- Carries an upright hydraulic motor above a base plate and keeps it in line with its pinion's bearing.
- Datum: motor axis and the plate's top face.
- The plate is 31.75 mm thick with an 80 mm through bore. A bearing, 80 × 16 mm, fills the lower end; its outer ring is 70 mm inside and needs 1.5 mm of end play.
- The pinion's 50 mm hub turns with the shaft and rises 10.25 mm above the plate.
- Motor: SAE A flange, 127 mm long by 100 mm wide, with an 82.55 mm spigot 6 mm long and two M12 screws 106.4 mm apart. Its shaft is 56.75 mm long and must end 33.75 mm below the datum.
- Torque: up to 430 N m. Outdoors. 300 a year.

The shaft gives the height: 56.75 less 33.75 leaves 23 mm between plate and motor.

Below the plate's top face, a 79.9 mm spigot drops 14.25 mm into the bearing's bore and stops 1.5 mm above the bearing. Its lower end is relieved to 74 mm inside, so it can touch only the bearing's outer ring. The 62 mm bore leaves 6 mm all round the turning hub.

On top, a pocket 82.65 mm wide and 7 mm deep takes the motor's spigot. Both fits have 0.1 mm of play, so the bearing can centre the motor before the screws are tightened.

Nearly all of this is round, so I turn it from S355 hollow bar. Two flats are then milled 100 mm apart to match the motor's flange, and two 13.5 mm holes are drilled. The screws clamp the seat between motor and plate, and friction carries the torque.

The model, in CadQuery:

```python
"""Motor seat."""

import math
import cadquery as cq

CHAMFER = 1
M12_HOLE = 13.5
END_PLAY = 1.5
BEARING_D = 80
BEARING_W = 16
BASE_T = 31.75
SAE_SPIGOT, SAE_PCD, SAE_SPIGOT_L = 82.55, 106.4, 6
SEAT_D, SEAT_FLATS, SEAT_H, SEAT_BORE = 127, 100, 23, 62
SEAT_SPIGOT_L = BASE_T - BEARING_W - END_PLAY
PILOT_PLAY = 0.1


def polar(radius, angle):
    return radius * math.cos(math.radians(angle)), radius * math.sin(math.radians(angle))


def bolt_circle(diameter, count, first=0):
    return [polar(diameter / 2, first + 360 * k / count) for k in range(count)]


MOTOR_SCREWS = bolt_circle(SAE_PCD, 2, 90)

seat = (
    cq.Workplane("XY")
    .circle(SEAT_D / 2)
    .extrude(SEAT_H)
    .faces("<Z")
    .workplane(origin=(0, 0, 0))
    .circle((BEARING_D - PILOT_PLAY) / 2)
    .extrude(SEAT_SPIGOT_L)
    .faces("<Z")
    .edges()
    .chamfer(CHAMFER)
    .faces(">Z")
    .workplane(origin=(0, 0, SEAT_H))
    .cboreHole(SEAT_BORE, SAE_SPIGOT + PILOT_PLAY, SAE_SPIGOT_L + 1)
    .faces(">Z")
    .edges()
    .chamfer(CHAMFER)
    .faces("<Z")
    .workplane(origin=(0, 0, -SEAT_SPIGOT_L))
    .hole(SEAT_BORE + 12, CHAMFER)  # only the bearing's outer ring can touch the spigot
    .intersect(cq.Workplane("XY").box(SEAT_FLATS, SEAT_D, 4 * SEAT_H))
    .faces(">Z")
    .workplane(origin=(0, 0, SEAT_H))
    .pushPoints(MOTOR_SCREWS)
    .hole(M12_HOLE)
)

result = seat
```
